Design the small driving gear of a 10:1 rotary table. Datum: the end face of its shaft, z up, on the pinion axis; mm.

- Shaft: 8.00 bore, 24 deep, open at the datum face with a 0.5 chamfer, and below into a 14 bore. The gear must hold in it without play.
- Wheel: 140 teeth, normal module 0.8, 20°, right-hand helix 14.05°, shift -0.3, axis 63.5 away, teeth from z = 0.5 to 10.
- Room: a hole 16 in diameter, closed at z = 11.
- The gear is wound into mesh from below during assembly.
- Torque 4 N m in starts and stops, both ways; tooth force 740 N across the axis and 174 N along it.
- 1,000 rpm in grease. There is no tooth grinding.
- 1,000 a year.

Fourteen teeth give the ratio. The helix is left-handed, and a shift of +0.3 matches the wheel and keeps the roots from being undercut. The tips are 13.6 mm across in the 16 mm hole. The teeth are 10.5 mm wide and overlap the wheel by 0.5 mm at each end.

The pinion meets every load ten times as often as the wheel, so it is case-hardened 16MnCr5. Its flanks stay as hobbed and hardened.

A separate shank makes that cutting clean. At 8.03 mm it is thinner than the 10.0 mm root circle, so the hob runs right through. It is ground after hardening, with the teeth chucked on their pitch circle, and pressed in with 0.03 mm over its 16 mm. Tooth force across the axis bends it with 740 x 5.25 = 3.9 N m, of which 1.4 N m lies in the plane of the two axes. There the thrust adds 174 x 5.77 = 1.0 N m in one way of turning. Together that makes 4.3 N m, about 85 MPa, and a 0.5 mm fillet eases the corner. The upper end of the teeth is chamfered so that they slide into mesh.

CAD program (CadQuery, mm):

```python
"""Pinion. The origin is the face of the teeth that seats on the pinion shaft."""

from math import acos, atan, cos, degrees, pi, radians, sin, tan
import cadquery as cq

LEAD = 0.5  # lead-in of bores, spigots and shaft ends
ROOT_R = 0.5  # inside corners of pieces that are quenched
SLIP = 0.03  # how closely an edge must match to be found by circle_at
CENTRES = 63.5  # wheel axis to pinion axis
PRESSURE_ANGLE, BACKLASH = 20, 0.015  # the backlash is taken off the tooth thickness of the pinion and of the wheel
TABLE_MODULE, PINION_TEETH, GEAR_TEETH, SHIFT = 0.8, 14, 140, 0.3
HELIX = degrees(acos(TABLE_MODULE * (PINION_TEETH + GEAR_TEETH) / (2 * CENTRES)))
PINION_W = 10.5
PINION_SHANK_D, PINION_SHANK_L, PINION_PRESS = 8, 16, 0.03  # the shank is thinner than the tooth roots, so that the hob runs right through


def polar(r, angle):
    return r * cos(radians(angle)), r * sin(radians(angle))


def circle_at(part, d, z):
    return part.edges("%CIRCLE").filter(lambda edge: abs(edge.radius() - d / 2) + abs(edge.Center().z - z) < SLIP)


def pitch_radius(module, teeth, helix=0):
    return module * teeth / 2 / cos(radians(helix))


def tip_diameter(module, teeth, shift=0, helix=0):
    return 2 * (pitch_radius(module, teeth, helix) + module * (1 + shift))


def involute_teeth(module, teeth, shift=0, helix=0, addendum=1, dedendum=1.25, backlash=BACKLASH):
    """Transverse section of an involute gear, with a tooth on +X."""
    pitch = pitch_radius(module, teeth, helix)
    alpha = atan(tan(radians(PRESSURE_ANGLE)) / cos(radians(helix)))
    base, root, tip = pitch * cos(alpha), pitch - module * (dedendum - shift), pitch + module * (addendum + shift)
    half = (pi / 2 + 2 * shift * tan(radians(PRESSURE_ANGLE))) / teeth - backlash / 2 / pitch + tan(alpha) - alpha
    start = max(base, root)
    radii = [start + (tip - start) * share for share in (0, 0.15, 0.4, 0.7, 1)]
    flank = [(r, degrees(half - tan(acos(base / r)) + acos(base / r))) for r in radii]
    step, foot = 360 / teeth, flank[0][1]
    outline = cq.Workplane("XY").moveTo(*polar(root, -foot))
    for k in range(teeth):
        turn = k * step
        rising = [polar(r, turn - angle) for r, angle in flank]
        falling = [polar(r, turn + angle) for r, angle in reversed(flank)]
        if root < base:
            outline = outline.lineTo(*rising[0])
        outline = (
            outline.spline(rising[1:], includeCurrent=True)
            .threePointArc(polar(tip, turn), falling[0])
            .spline(falling[1:], includeCurrent=True)
        )
        if root < base:
            outline = outline.lineTo(*polar(root, turn + foot))
        outline = outline.threePointArc(polar(root, turn + step / 2), polar(root, turn + step - foot))
    return outline.close()


def tooth_lead_in(tip, z, way):
    """What a chamfer takes off the teeth at the end z, which looks up (1) or down (-1), so that they slide into mesh."""
    return (
        cq.Workplane("XZ")
        .polyline([(tip / 2 - LEAD, z), (tip / 2 + LEAD, z), (tip / 2 + LEAD, z - way * 2 * LEAD)])
        .close()
        .revolve(360, (0, 0, 0), (0, 1, 0))
    )


def twist(teeth, length):
    """Degrees that a right-handed tooth of the table stage winds over a length."""
    return degrees(length * tan(radians(HELIX)) / pitch_radius(TABLE_MODULE, teeth, HELIX))


shank = PINION_SHANK_D + PINION_PRESS
teeth = involute_teeth(TABLE_MODULE, PINION_TEETH, SHIFT, HELIX).twistExtrude(PINION_W, -twist(PINION_TEETH, PINION_W))
pinion = (
    cq.Workplane("XY")
    .circle(shank / 2)
    .extrude(-PINION_SHANK_L)
    .faces("<Z")
    .edges()
    .chamfer(LEAD)
    .union(teeth)
)
pinion = circle_at(pinion, shank, 0).fillet(ROOT_R)
pinion = pinion.cut(tooth_lead_in(tip_diameter(TABLE_MODULE, PINION_TEETH, SHIFT, HELIX), PINION_W, 1))

result = pinion
```
